- Sets the distance between the inner rings of two opposed taper roller bearings, and with it their preload.
- Both rings slide on a 60 mm spindle. Their facing ends are 11 mm apart at nominal, and each end face is 73 mm across.
- A nut clamps rings and spacer together; take 20 kN.
- The right length can differ by a few tenths of a millimetre from one bearing pair to the next.
- It stands still, in grease, inside a sealed neck.
- One per unit, 100 units a year.

The length decides whether the bearings run loose or tight, so the part must be easy to correct. A plain ring turned from hollow bar is enough, with both ends ground to the length that each bearing pair asks. I use 303 stainless, which won't rust if moisture gets into the grease.

- The bore is 60.2 mm, so it slides over the spindle without guiding anything.
- The outside is 70 mm, inside the 73 mm end faces of the rings, so it can't reach the rollers or cages.
- The section is 1,002 mm². At 20 kN that is 20 MPa, which shortens 11 mm by about 0.001 mm. The ground length therefore holds when the nut is tight.
- Small chamfers keep burrs off the ring faces. They are 1 mm on the blank, so 0.5 mm is left when it is ground to 11 mm, equally at both ends.
- The program builds the blank, which is turned 12 mm long and then ground to the length measured for its pair. Each bearing may be 0.2 mm over in total width and 0.15 mm under in its inner ring, so a pair can ask for 0.7 mm more than the nominal 11 mm, and with too short a ring the nut overloads the bearings. Even at 11.7 mm, 0.3 mm is left to grind.

CAD program (FreeCAD, mm):

```python
"""Preload spacer, as turned, before its ends are ground."""

import FreeCAD as App
import Part
from FreeCAD import Vector

LEAD = 1  # chamfer on the blank's edges; half of it is left at the nominal length
WHEEL_Z = 31
TAPER_BORE = 60
TAPER_CONE = 22
LOWER_CONE_Z = -24
PRELOAD_Z = LOWER_CONE_Z + TAPER_CONE
PRELOAD_L = WHEEL_Z - TAPER_CONE - PRELOAD_Z  # nominal; ground to suit the bearings, as the nut clamps both inner rings and the spacer solid
BLANK_L = PRELOAD_L + 1  # a bearing pair can ask for 0.7 over the nominal length, and the rest cleans up both ends
PRELOAD_OUT, PRELOAD_IN = 70, TAPER_BORE + 0.2

spacer = Part.makeCylinder(PRELOAD_OUT / 2, BLANK_L).cut(Part.makeCylinder(PRELOAD_IN / 2, BLANK_L))
spacer = spacer.makeChamfer(LEAD, [e for e in spacer.Edges if isinstance(e.Curve, Part.Circle)])

result = spacer
Part.show(result)
```
